Every lathe we ship needs a plate that states maker, type, year, mass and supply: 400 V three-phase, 15 kW, about 30 A. It goes on the headstock's front panel, where the operator can read it standing up.

The panel is flat, painted aluminium sheet 1.5 mm thick, leaning back 6°. It lies directly on the headstock casting. The free field between the panel's edge and the next plate is 110 mm wide and 150 mm high.

Oily hands, coolant splashes and cleaning rags will reach it for decades. We need 120 a year.

The plate has to carry a few lines of data and survive oil and wiping. I make it 60 x 54 mm, which fits the 110 x 150 mm field with room to spare.

It is 1 mm aluminium 5052, which does not rust under coolant. At 120 a year it is cut by laser, with no tool to pay for, and painted black.

A plate that is only painted would state nothing, and print on the paint would wear off under the rags. So after painting, and before the plate is glued on, maker, type, year, mass and supply are engraved through the paint into the metal, in letters 3 mm high and 0.1 mm deep. They show bright on black and no rag wipes them off. Five lines 8 mm apart take 35 of the 54 mm, and the supply, "400 V 3~ 15 kW 30 A", takes about 48 of the 60 mm at 2.5 mm a letter. The year changes, so the engraver gets the text with each batch, and the model is the plate before engraving.

There are no holes. The 1.5 mm panel is too thin for screw threads, so the plate is glued over its whole back, 32 cm². Corners of 3 mm radius leave no sharp point to catch a rag or lift the edge.

The model, in build123d:

```python
"""Rating plate."""

from math import dist
from build123d import *

ADD = Mode.ADD
WAYS = {"X": (1, 0, 0), "Y": (0, 1, 0), "Z": (0, 0, 1)}


def plane_at(axis, at):
    return {"X": Plane.YZ.offset(at), "Y": Plane.XZ.offset(-at), "Z": Plane.XY.offset(at)}[axis]


def outline(points):
    if sum(a[0] * b[1] - a[1] * b[0] for a, b in zip(points, [*points[1:], points[0]])) < 0:
        points = points[::-1]
    with BuildSketch(mode=Mode.PRIVATE) as sketch:
        Polygon(*[p[:2] for p in points], align=None)
        for radius in sorted({p[2] for p in points if len(p) > 2 and p[2]}):
            fillet([v for v in sketch.vertices() if any(p[2:] == (radius,) and dist(p[:2], (v.X, v.Y)) < 1e-4 for p in points)], radius)
    return sketch.sketch


def pad(sketch, axis, a, b, mode=ADD):
    extrude(plane_at(axis, min(a, b)) * sketch, abs(b - a), dir=WAYS[axis], mode=mode)


def prism(axis, a, b, points, mode=ADD):
    pad(outline(points), axis, a, b, mode)


def block(x0, x1, y0, y1, z0, z1, mode=ADD, r=0, axis="Z"):
    """A block whose edges along the axis have the radius r."""
    (a, b), (u0, u1), (v0, v1) = {"X": ((x0, x1), (y0, y1), (z0, z1)), "Y": ((y0, y1), (x0, x1), (z0, z1)), "Z": ((z0, z1), (x0, x1), (y0, y1))}[axis]
    prism(axis, a, b, oblong(u0, u1, v0, v1, r), mode)


def oblong(u0, u1, v0, v1, r):
    return [(u0, v0, r), (u1, v0, r), (u1, v1, r), (u0, v1, r)]


with BuildPart() as p:  # after painting, maker, type, year, mass and supply are engraved in its front, 0.1 deep
    block(-30, 30, -27, 27, 0, 1, r=3)

result = p.part
```
